- Rear half of a drone camera's housing, which tilts 90° by hand.
- Datum: middle of the tilt axis; x along it, y down, z to the rear.
- Front half: meets at z 0 with a rim 26 x 17.6 mm. It has bosses with 1.1 mm holes at x ±9, y 0, and full-round 4 mm pegs on the axis from its side walls outward.
- Camera module: 8 x 8 mm, centred at x -3, back face at z -1.1. A foam pad on it, 6 x 4 x 2 mm and centred at y -2, must be squeezed by 0.7 mm to hold the module.
- A 24-way flex of 0.5 mm pitch leaves the module at y 3.5 and must get out to the rear.
- Body: cheeks at x ±13.3, and a fixed stop 8.85 mm behind the axis.
- Loads: fingers, and falls from 1 m.
- Yearly need: 100,000.

A stop only 8.85 mm behind the axis, and a housing that turns past it, call for a round back. I give it a radius of 8.8 mm about the tilt axis, with 1.2 mm walls of ABS, moulded and parted at the rim.

Two 1.4 mm screws go in from behind, through deep wells whose floors lie 1.2 mm from the joint, so short screws reach the front bosses. A web 4.4 mm wide joins each well fully to the side wall. A narrow gap there would need a thin fin of steel in the mould.

A rib reaches forward to z 0.2. The foam's free face would be at -1.1 + 2 = 0.9, so the rib squeezes it by 0.7 mm, which takes up the tolerances behind the module.

The flex passes through a slot 12.6 mm wide that opens toward the rear. Half-round notches of 4.1 mm in the side walls clear the front half's pegs.

The part in CadQuery (millimetres):

```python
"""Camera back."""

import math
import cadquery as cq

DRAFT = 1
WALL = 1.0
SMALL = 1.4  # tapping screws
CLEAR = {SMALL: 1.6}
HEAD_ROOM = {SMALL: 3.0}
CAMERA_HALF = 13
CAMERA_R = 8.8
LENS_X = -3
SENSOR_THICK = 4
SENSOR_Z = -5.1
SENSOR_FOAM, SENSOR_FOAM_SQUEEZE = (6, 4, 2, 0.5), 0.7  # the pad that presses the module on its seat: length, width, thickness and corner
CAMERA_SCREWS, CAMERA_WALL, WELL_WEB = ((-9, 0), (9, 0)), 1.2, 4.4
PEG_D = 4
PEG_END = 16.5
FLEX_HALF = 6.6
LEAN = math.tan(math.radians(DRAFT))
SENSOR_BACK = SENSOR_Z + SENSOR_THICK


def drafted(x0, x1, y0, y1, root, tip, draft=DRAFT):
    """A rectangular prism that has its outline at the height root and narrows toward tip."""
    by = abs(tip - root) * math.tan(math.radians(draft))
    return (
        cq.Workplane("XY", origin=((x0 + x1) / 2, (y0 + y1) / 2, root))
        .rect(x1 - x0, y1 - y0)
        .workplane(offset=tip - root)
        .rect(x1 - x0 - 2 * by, y1 - y0 - 2 * by)
        .loft(ruled=True)
    )


def rib(x0, x1, y0, y1, root, tip):
    """A prism that has its outline at the tip and thickens toward root."""
    return drafted(x0, x1, y0, y1, tip, root, -0.6 * DRAFT)


def pin(d, root, tip, at=(0, 0)):
    """A boss or cored hole, d across at its tip, that widens toward root."""
    long = abs(tip - root)
    cone = cq.Solid.makeCone(
        d / 2 + 0.6 * long * LEAN, d / 2, long,
        cq.Vector(*at, root), cq.Vector(0, 0, tip - root),
    )
    return cq.Workplane(obj=cone)


def camera_back_skin(wall=0.0):
    half = CAMERA_HALF - wall
    return (
        cq.Workplane("YZ")
        .circle(CAMERA_R - wall)
        .extrude(20, both=True)
        .intersect(drafted(-half, half, -12, 12, 0, 12))
    )


back = camera_back_skin().cut(camera_back_skin(CAMERA_WALL))
inside = camera_back_skin(WALL / 2)

for at in CAMERA_SCREWS:
    back = back.union(pin(HEAD_ROOM[SMALL] + 2.2, CAMERA_R, 0, at).intersect(inside))

# each screw's well is joined fully to the side wall
web = rib(CAMERA_SCREWS[1][0], CAMERA_HALF, -WELL_WEB / 2, WELL_WEB / 2, CAMERA_R, 0).intersect(inside)
back = back.union(web).union(web.mirror("YZ"))

# squeezes the foam on the sensor's back
foam_rib = rib(
    LENS_X - 2.5, LENS_X + 2.5, -3.4, -2.3,
    CAMERA_R, SENSOR_BACK + SENSOR_FOAM[2] - SENSOR_FOAM_SQUEEZE,
)
back = back.union(foam_rib.intersect(inside))

for at in CAMERA_SCREWS:
    back = back.cut(pin(HEAD_ROOM[SMALL], CAMERA_R + 1, 1.2, at))

screw_holes = (
    cq.Workplane("XY", origin=(0, 0, -1))
    .pushPoints(CAMERA_SCREWS)
    .circle(CLEAR[SMALL] / 2)
    .extrude(3)
)
back = back.cut(screw_holes)

peg = (
    cq.Workplane("YZ", origin=(CAMERA_HALF - 1.4, 0, 0))
    .circle((PEG_D + 0.1) / 2)
    .extrude(PEG_END - (CAMERA_HALF - 1.4))
)
back = back.cut(peg).cut(peg.mirror("YZ"))

back = back.cut(drafted(-FLEX_HALF + 0.3, FLEX_HALF - 0.3, -1.2, 5, 3, CAMERA_R + 1, -DRAFT))

result = back
```
